- Keeps hands and grit out of a belt reduction at the rear corner of a cutting machine, where people walk past.
- Datum: the large pulley's shaft, with the small pulley's shaft 80 mm along.
- The belt on the large pulley measures 88.3 mm across.
- Both shafts pass through an 8 mm motor plate, 70 mm wide, reaching from -50 to 117 mm along. The plate shifts by 1.5 mm each way to tension the belt.
- The highest turning part stands 27 mm over the plate.
- Three M4 spacers, 28 mm high, stand on the plate at 111 mm on the centreline, and at -44 mm, 24 mm to either side.
- Must come off for a belt change.
- 20 a year.

Someone can brush against this corner, so a flat cover is not enough: the belt's edges need walls too. At 20 a year a box of 2 mm S235, laser cut, folded on four sides and painted, needs no tooling.

Inside it is 92 mm wide, which leaves 1.9 mm beside the belt, and 179 mm long, 6 mm beyond the plate at each end. Resting on the 28 mm spacers, its face clears the highest turning part by 1 mm. The walls are 36 mm deep, so they reach down over the spacers and the full 8 mm edge of the plate.

The hood is held only at the spacers, by screws through three 4.5 mm holes, so it moves with the plate when the belt is tensioned. The corners are cut back 4 mm for folding. The gap left is about 6 mm, too small for a finger, and needs no welding.

The plate is 22 mm narrower than the hood. Plain walls would leave an 11 mm slot along each side, and beside the motor a finger would reach through it to the belt, 4 mm above the plate. So the long walls have lips at their lower edges, turned in by 9 mm, which leaves 2 mm beside the plate.

The lips stop at -30 mm and start again at 34 mm, because the belt is too wide between for them to lift past it. Where they are, they pass it with over 2 mm to spare, wherever the plate is set. Between them the large pulley's bearing block, 3 mm behind the plate, covers the slot. It leaves a gap of 5 mm at most, with the belt 12 mm further in. The lips are folded first, then the end walls, and the long walls last.

The part in CadQuery (millimetres):

```python
"""Belt hood. Closes the belt reduction at the rear corner; z = 0 is its inner face"""

import cadquery as cq

MOTOR_PLATE = 8
SPACER_LENGTH = 28
GUARD_SHEET = 2
SPACERS = [(111, 0), (-44, -24), (-44, 24)]
HOOD_WIDTH, HOOD_ENDS = 92, (-56, 123)  # inside
HOOD_LIP, LIP_GAP = 9, (-30, 34)  # lips close the slots beside the motor plate; in the gap the belt is too wide for them to lift past
CLEARANCE = {2: 2.4, 2.5: 2.9, 3: 3.4, 4: 4.5, 5: 5.5, 6: 6.6}


def block(start, end, half_width, bottom, top):
    """A box from start to end along x, centred on y."""
    return cq.Workplane(origin=((start + end) / 2, 0, bottom)).box(
        end - start, 2 * half_width, top - bottom, centered=(True, True, False)
    )


t, (x0, x1), y = GUARD_SHEET, HOOD_ENDS, HOOD_WIDTH / 2
edge, relief = -SPACER_LENGTH - MOTOR_PLATE, 2 * t
(gap0, gap1), lip = LIP_GAP, y - HOOD_LIP


def lipped(start, end):
    """Top and side walls, with lips turned in along the lower edges."""
    outside = block(start, end, y + t, edge, t).edges("|X").fillet(2 * t)
    inside = block(start, end, y, edge + t, 0).edges("|X").fillet(t)
    return outside.cut(inside).cut(block(start, end, lip, edge, edge + 2 * t))


def plain(start, end):
    """Top and side walls, straight down to the edge."""
    outside = block(start, end, y + t, edge, t).edges("|X and >Z").fillet(2 * t)
    inside = block(start, end, y, edge, 0).edges("|X and >Z").fillet(t)
    return outside.cut(inside)


# top and end walls
ends = (
    block(x0 - t, x1 + t, y - relief, edge, t)
    .edges("|Y and >Z")
    .fillet(2 * t)
    .cut(block(x0, x1, y - relief, edge, 0).edges("|Y and >Z").fillet(t))
)

hood = (
    lipped(x0 + relief, gap0)
    .union(plain(gap0, gap1))
    .union(lipped(gap1, x1 - relief))
    .union(ends)
)

# notches free the lips' bends from the plain wall
notches = (
    cq.Workplane(origin=(0, 0, edge))
    .pushPoints([(gap0 + t / 2, 0), (gap1 - t / 2, 0)])
    .box(t, HOOD_WIDTH + 4 * t, 3 * relief)
)
screw_holes = cq.Workplane().pushPoints(SPACERS).circle(CLEARANCE[4] / 2).extrude(t)

result = hood.cut(notches).cut(screw_holes)
```
